A hip joint of a walking robot turns in a crossed-roller bearing, 80 mm outside. Its outer ring sits partly in a housing and must be clamped endways from the free side, without rocking, under a 200 Nm tilting moment.

Measured up from the housing's top face:
- The outer ring stands out 6.5 mm. Its end face may be touched only outside 72 mm diameter; inside that are the seal and the turning ring.
- The driven link sweeps over the whole joint at 9 mm.
- Eight M4 screws come up through the housing on an 88 mm circle, every 45° starting at 22.5°. They end at 5.7 mm.

Dry, dusty surroundings. Make 20 a year, and keep the weight down.

The cap has to press on the ring and on nothing else. Its underside therefore stops 0.1 mm short of the housing, and a 2 mm lip, reaching in to 72 mm, lands on the ring first. The top is then at 8.5 mm, half a millimetre under the moving link.

The 80 mm seat is 6.4 mm deep and has a lead-in, so the cap also centres on the ring. Round it the wall is only 2.5 mm thick. It swells into eight lobes of 4 mm radius where the screws are, which saves the weight of a full 96 mm flange.

The threads are in the cap itself, since there is no height for nuts or heads under the link. Each M4 has 5.6 mm of thread. The tilting moment adds at most 4 × 200 / (8 × 0.088) = 1.1 kN to a screw, so I use 7075. The ring is turned; lobes and holes are milled.

The model, in OpenSCAD:

```openscad
// Hip bearing cap, the same way up as in the joint. The housing's top face is at z = 9.5.

$fn = 192;

LEAD_IN = 0.5;
SHOULDER = 3;
RACE_WALL = 2.5;
RACE_LIP = 2;
RACE_GAP = 0.1;

// RB5013 crossed roller bearing
race_d = 80;
wide = 13;
lip = 72;

m = 4;
cap = 8.5;
race_pcd = 88;
race_angles = [22.5, 67.5];
hollow = 4.2;

split = SHOULDER + wide + RACE_LIP - cap;
under = split + RACE_GAP;
top = split + cap;
eps = 0.01;


// A bore with a lead-in.
module seat(d, depth) {
    translate([0, 0, -eps])
        cylinder(d = d, h = depth + eps);
    translate([0, 0, -eps])
        cylinder(r1 = d / 2 + LEAD_IN + eps, r2 = d / 2, h = LEAD_IN + eps);
}

module at_race_screws() {
    for (quarter = [0 : 90 : 270], angle = race_angles)
        rotate(quarter + angle)
            translate([race_pcd / 2, 0])
                children();
}

// A thin ring with a lobe at each screw.
module race_outline() {
    offset(r = -hollow)
        offset(delta = hollow) {
            circle(r = race_d / 2 + RACE_WALL);
            at_race_screws() circle(r = m);
        }
}

// Stands just clear of the housing, so that its lip clamps the outer ring.
module bearing_cap() {
    translate([0, 0, under])
        difference() {
            linear_extrude(height = top - under)
                difference() {
                    race_outline();
                    circle(d = lip);
                    at_race_screws() circle(d = m);
                }
            seat(race_d, top - RACE_LIP - under);
        }
}

bearing_cap();
```
